A turtle toy's belly, turning over a wheeled base. Centre axis; heights from the floor; angles from the head; mm.
- Base: radius 77 at 6, 77.9 at 57, top 59.5; gap under 5. At radius 62, 0°, a sensor seeks a home mark.
- Turntable hub: face 69.5; 2.9 screws at radius 23.5, ±45°, ±135°; sockets 3.2 at ±90°.
- Slip ring: screw heads to 72.8 within radius 14.2; rotor 5, flats 4, to 75.5; plug 4.5 x 9.8 comes up.
- Upper shell: seam 22.5; body radius 90, head 53.4 at 94, feet 44.4 at 98, ±68°, and 51.4 at 103.5, ±146.5°. Screw bosses end at 55, radius 93.5, ±20°, ±83°, ±131.5°.
- Foot lenses: beyond radius 100; tabs at 42.5, 2.9 screws at radius 93.5, ±9 off their middles.
- Key board: underside 79.9. Key carrier: foot 72, pegs 6.2 at radius 70, ±45°, ±135°.
- 100 N on top; one-hand lift; 20,000 a year.

One ABS moulding reaches from the belly to the turntable's hub, so only the hub's screws lie between the lifting hand and the bearing. From the belly a drum rises round the base. Its radius of 80.3 mm at the foot leaves 4.1 mm at the chamfered mouth and less above, with a degree of draft.

The drum ends in a deck 2.5 mm thick, screwed to the hub. A low hat clears the screw heads. Its flatted hole turns the rotor with play, so it doesn't force it off centre, and a window beside it passes the plug.

Four props, 22 mm out, carry the key board near the hub, where the deck is backed. Under the deck a ring of radius 62 hangs to 60.2. It lands on the base after 0.7 mm when someone leans off centre, and a 9 mm gap in it is the home mark.

Six hollow posts take the shell screws from below. Under the head a hollow 16 mm deep gives the fingers a hold.

The part in CadQuery (millimetres):

```python
"""Lower shell. Bearings are degrees about z from +x; the head points to -y."""

import math
import cadquery as cq

WALL, THIN, RIB = 2.5, 2, 1.4  # outer walls, inner walls, ribs
DRAFT, SKIN_DRAFT = 0.55, 1
PLAY = 0.2  # between mouldings
BIG = dict(boss=6.2, pilot=2.3, clear=3.2, well=6.4)  # for 2.9 thread-forming screws
SMALL = dict(boss=5, clear=2.4)  # for 2.2 thread-forming screws
HEAD, FRONT_FOOT, REAR_FOOT = (94, 53, 40), (98, 44, 41), (103.5, 51, 43.5)
AHEAD, FRONT_SPLAY, REAR_SPLAY = -90, 68, 146.5
FEET = [(foot, AHEAD + side * splay) for foot, splay in ((FRONT_FOOT, FRONT_SPLAY), (REAR_FOOT, REAR_SPLAY)) for side in (1, -1)]
LOBES = [(HEAD, AHEAD), *FEET]
BELLY_Z, SEAM_Z, WAIST_Z = 17.5, 22.5, 44.5  # underside, joint of the two shells, foot of the domes
CHIN_ROUND = 4.5
BODY_R = 90
NECK_BLEND = 5
LIP_HIGH, LIP_INSET = 2, 1.4  # step joints
ANKLE_R = 100  # the lenses begin here
LENS_SCREW_R = 93.5
LENS_SCREW_Y = 9
PILLAR_R = 93.5
PILLAR_Z = 55
PILLAR_BEARINGS = [AHEAD + side * turn for turn in (20, FRONT_SPLAY + 15, REAR_SPLAY - 15) for side in (1, -1)]
GRIP_R, GRIP_WIDE, GRIP_ARC, GRIP_DEEP = 119, 22, 25, 16  # finger hollow under the head
DRUM_R, DECK_Z = 80.3, 69.5  # room for the base, inside
DECK_TOP = DECK_Z + WALL
HAT_R, HAT_Z = 16, 73.5  # over the slip ring
PLUG_WINDOW = (6, 11)
PROP_R, PROP_BEARINGS = 22, (67.5, 157.5, 247.5, 337.5)  # under the key board
STEADY_R, STEADY_Z, HOME_GAP = 62, 60.2, 9  # ring that lands on the base when a child leans
CARRIER_PEG_R = 70
SEAMS = (45, 135, 225, 315)
KEY_BOARD_Z = 79.9
HOME_SENSOR_AT = (0, -STEADY_R)
TURN_SCREW_R = 23.5
PEG_D = 3
SLIP_STUB = 5
SLIP_FLATS = 4


def lean(height, draft=DRAFT):
    return abs(height) * math.tan(math.radians(draft))


def polar(radius, bearing):
    return radius * math.cos(math.radians(bearing)), radius * math.sin(math.radians(bearing))


def turned(*points, angle=360):
    """A body of revolution about z through points (r, z) or (r, z, corner radius)."""
    outline = [point[:2] for point in points]
    section = cq.Sketch().polygon([*outline, outline[0]])
    for r, z, corner in (point for point in points if len(point) == 3):
        section = section.reset().vertices(cq.selectors.NearestToPointSelector((r, z, 0))).fillet(corner)
    return cq.Workplane("XZ").placeSketch(section.reset()).revolve(angle, (0, 0, 0), (0, 1, 0))


def peg(d, root, tip, draft=DRAFT):
    """A round boss or core pin, d across at its root, with draft toward its tip."""
    return turned((0, root), (d / 2, root), (d / 2 - lean(tip - root, draft), tip), (0, tip))


def pin(d, z0, z1):
    return peg(d, z0, z1, 0)


def pilot(d, mouth, end, chamfer=0.3, draft=DRAFT):
    """A cored hole, d across behind the lead-in at its mouth."""
    way = math.copysign(chamfer, end - mouth)
    return turned((0, mouth), (d / 2 + chamfer, mouth), (d / 2, mouth + way), (d / 2 - lean(end - mouth, draft), end), (0, end))


def drawn(sketch, root, tip):
    """A sketch extruded from the height root to the height tip."""
    return cq.Workplane("XY", origin=(0, 0, root)).placeSketch(sketch).extrude(tip - root)


def block(x, y, root, tip, draft=DRAFT):
    """A rib, pad or pocket: x and y are its width about the origin, or (from, to)."""
    (x0, x1), (y0, y1) = (v if isinstance(v, tuple) else (-v / 2, v / 2) for v in (x, y))
    return (
        cq.Workplane("XY", origin=((x0 + x1) / 2, (y0 + y1) / 2, root))
        .rect(x1 - x0, y1 - y0)
        .extrude(tip - root, taper=draft)
    )


def turned_to(bearing):
    return cq.Location((0, 0, 0), (0, 0, 1), bearing)


def spots(radius, bearings):
    return [cq.Location(cq.Vector(*polar(radius, bearing), 0)) for bearing in bearings]


def copies(body, places):
    """The same body at each of the places."""
    return cq.Workplane("XY").newObject([body.val().moved(place) for place in places])


PILLARS = spots(PILLAR_R, PILLAR_BEARINGS)
LENS_SCREWS = [turned_to(bearing) * cq.Location((LENS_SCREW_R, side * LENS_SCREW_Y, 0)) for _, bearing in FEET for side in (1, -1)]
CARRIER_PEGS, TURN_SCREWS = (spots(r, SEAMS) for r in (CARRIER_PEG_R, TURN_SCREW_R))
TURN_PEGS = spots(TURN_SCREW_R, (0, 180))


def plan(inset=0.0):
    """The outline of the shell at its seam."""
    outline = cq.Sketch().circle(BODY_R - inset)
    for (centre, radius, _), bearing in LOBES:
        place = turned_to(bearing) * cq.Location((centre, 0, 0), (0, 0, 1), 180)
        outline = outline.reset().push([place]).circle(radius + lean(WAIST_Z - SEAM_Z, SKIN_DRAFT) - inset)
    return outline.reset().clean().vertices().fillet(NECK_BLEND + inset).reset()


def lens_window(foot, more=1.0, top=WAIST_Z, ankle=ANKLE_R):
    """The room that a lens takes out of the shell, for a foot on +x."""
    window = pin(2 * (foot[1] + more), BELLY_Z - 5, top).rotate((0, 0, 0), (0, 0, 1), 180).translate((foot[0], 0, 0))
    return window.cut(peg(2 * ankle, SEAM_Z + 40, BELLY_Z - 10, 0.6).rotate((0, 0, 0), (0, 0, 1), 180))


def grip(grow=0.0):
    """The finger hollow under the head."""
    root, tip, corner = BELLY_Z + grow / 2, BELLY_Z + GRIP_DEEP + grow, 4 + grow
    wide = GRIP_WIDE / 2 + grow
    narrow = wide - lean(tip - root, 5)
    start, end = AHEAD - GRIP_ARC / 2, AHEAD + GRIP_ARC / 2
    hollow = turned(
        (GRIP_R - wide, root), (GRIP_R + wide, root), (GRIP_R + narrow, tip, corner), (GRIP_R - narrow, tip, corner), angle=GRIP_ARC
    ).rotate((0, 0, 0), (0, 0, 1), start)
    round_end = turned((0, root), (wide, root), (narrow, tip, corner), (0, tip), angle=180)
    ends = [
        turned_to(start) * cq.Location((GRIP_R, 0, 0), (0, 0, 1), 180),
        turned_to(end) * cq.Location((GRIP_R, 0, 0)),
    ]
    return hollow.union(copies(round_end, ends))


floor, drum_top = BELLY_Z + WALL, DRUM_R - lean(DECK_Z - BELLY_Z, SKIN_DRAFT)

# the belly with its chin and lip
shell = drawn(plan(), BELLY_Z, SEAM_Z).faces("<Z").edges().fillet(CHIN_ROUND)
shell = shell.union(drawn(plan(LIP_INSET), SEAM_Z, SEAM_Z + LIP_HIGH))
tray = drawn(plan(WALL), floor, SEAM_Z + LIP_HIGH + 1).faces("<Z").edges().fillet(CHIN_ROUND - WALL)
shell = shell.cut(tray)
for foot, bearing in FEET:
    shell = shell.cut(lens_window(foot, ankle=ANKLE_R + 0.4).rotate((0, 0, 0), (0, 0, 1), bearing))
shell = shell.union(grip(THIN)).cut(grip())

# pillars for the shell screws and bosses for the lenses
pillar_rib = block((DRUM_R + 1, PILLAR_R), RIB + 0.4, floor, WAIST_Z)
lens_rib = block((DRUM_R - 1 - LENS_SCREW_R, -BIG["pilot"]), RIB + 0.2, floor, WAIST_Z - 6)
shell = (
    shell.union(copies(pillar_rib, [turned_to(bearing) for bearing in PILLAR_BEARINGS]))
    .union(copies(peg(10.6, floor, PILLAR_Z), PILLARS))
    .cut(copies(peg(BIG["well"] + 0.6, BELLY_Z, PILLAR_Z - WALL), PILLARS))
    .cut(copies(pin(BIG["clear"], BELLY_Z, PILLAR_Z), PILLARS))
    .union(copies(lens_rib, LENS_SCREWS))
    .union(copies(peg(BIG["boss"], floor, WAIST_Z - THIN), LENS_SCREWS))
    .cut(copies(pilot(BIG["pilot"], WAIST_Z - THIN, floor + 0.5), LENS_SCREWS))
)

# the drum and deck that cover the base, with a hat over the slip ring
shell = shell.union(
    turned((0, floor), (DRUM_R + THIN - 0.1, floor), (drum_top + THIN - 0.1, DECK_TOP, 0.6), (HAT_R + THIN, DECK_TOP),
           (HAT_R + THIN - 0.2, HAT_Z + THIN, 1), (0, HAT_Z + THIN))
)
shell = shell.cut(
    turned((0, BELLY_Z), (DRUM_R + 1, BELLY_Z), (DRUM_R, BELLY_Z + 1), (drum_top, DECK_Z, 1), (HAT_R, DECK_Z), (HAT_R - 0.2, HAT_Z), (0, HAT_Z))
)
slip_hole = pin(SLIP_STUB + 4 * PLAY, HAT_Z, HAT_Z + THIN).intersect(
    block(SLIP_STUB + 4 * PLAY + 1, SLIP_FLATS + 2 * PLAY, HAT_Z, HAT_Z + THIN, 0)
)
shell = shell.cut(slip_hole)  # turns the rotor, but doesn't centre it
plug_window = (
    block((SLIP_STUB / 2 - PLAY, SLIP_STUB / 2 - PLAY + PLUG_WINDOW[0]), PLUG_WINDOW[1], HAT_Z, HAT_Z + THIN, 0)
    .edges("|Z")
    .fillet(0.5)
)
shell = shell.cut(plug_window)  # the rotor's plug comes up here

steady = turned((STEADY_R - 1, DECK_Z), (STEADY_R + 1, DECK_Z), (STEADY_R + 0.8, STEADY_Z), (STEADY_R - 0.8, STEADY_Z))
steady = steady.cut(block(HOME_GAP, 6, STEADY_Z - 1, DECK_Z).translate((*HOME_SENSOR_AT, 0)))
shell = shell.union(steady)

turn_peg = turned((0, DECK_Z), (PEG_D / 2, DECK_Z), (PEG_D / 2, DECK_Z - 2), (PEG_D / 2 - 0.5, DECK_Z - 2.5), (0, DECK_Z - 2.5))
shell = shell.union(copies(turn_peg, TURN_PEGS))
shell = shell.cut(copies(pin(BIG["clear"], DECK_Z, DECK_TOP), TURN_SCREWS))  # driven from above, into the finished base

props = spots(PROP_R, PROP_BEARINGS)
shell = shell.union(copies(peg(SMALL["boss"] + 0.4, DECK_TOP, KEY_BOARD_Z), props))
shell = shell.cut(copies(peg(SMALL["clear"], KEY_BOARD_Z, DECK_TOP), props))

# sockets for the carrier's pegs
shell = shell.union(copies(pin(BIG["boss"] + 3, DECK_TOP, DECK_TOP + 1.5), CARRIER_PEGS))
shell = shell.cut(copies(pilot(BIG["boss"], DECK_TOP + 1.5, DECK_TOP), CARRIER_PEGS))

result = shell
```
